- This part is the upper seat of a coil spring that presses a truck's drive wheel to the floor.
- Datum: the spring's axis, upright, 44 mm in front of a steel chassis wall.
- Spring: Ø65 outside, Ø43 inside, pushing up from below.
- A post inside the spring passes through the seat with a Ø18 neck. Its Ø34 shoulder must strike the underside, and a Ø34 washer on its end must strike the top.
- As the wheel moves, the neck shifts 14.5 mm away from the wall and 2 mm toward it, tilting by up to 2°.
- Two 8 mm gussets stand on the seat against the wall, 28 to 36 mm either side of the axis.
- Worst load: 6.5 kN upward, when the drive wheel carries the truck's whole drive end.
- Needed: 400 a year.

The seat is a short bracket with a moving post through it. I cut it by laser from 15 mm S355 and weld it to the wall.

At the wall the bare plate sees 6,500 N × 44 mm / 2,700 mm³ = 106 MPa, before the gussets help. An 8 mm plate alone would see over 370 MPa and yield.

A round hole large enough for the post's travel would be at least 34.5 mm wide, and the Ø34 shoulder would catch almost only on its wall side. So the opening is a slot, 20 × 42 mm, set 7 mm forward of the spring's axis. It leaves 1 mm on each side of the neck and about 3 mm or more at both ends of its travel. The Ø34 shoulder and washer still overlap the slot by 7 mm on each side.

The plate is 72 mm wide, which spans the Ø65 spring and ends flush with the gussets. It reaches 48 mm forward of the axis, with 6 mm radii at the free corners.

CAD program (CadQuery, mm):

```python
"""Spring pad."""

import cadquery as cq


def grid(w, h, about=(0, 0)):
    """The corners of a rectangle, or the ends of a line."""
    return [(about[0] + u, about[1] + v) for u in sorted({-w / 2, w / 2}) for v in sorted({-h / 2, h / 2})]


def both(*half):
    """Corners or spots of the right half, followed by their mirror images."""
    return [*half, *[(-c[0], *c[1:]) for c in reversed(half) if c[0]]]


FRONT_WALL_Y = 176
SPRINGS = grid(190, 0, (0, 132))
PAD_T = 15

pad = (
    cq.Workplane("XY")
    .polyline(both((36, -48), (36, FRONT_WALL_Y - SPRINGS[0][1])))
    .close()
    .extrude(PAD_T)
    .edges("|Z")
    .edges("<Y")
    .fillet(6)
)

# the post leans forward as the wheel droops
slot = cq.Workplane("XY").center(0, -7).slot2D(42, 20, 90).extrude(PAD_T)

result = pad.cut(slot)
```
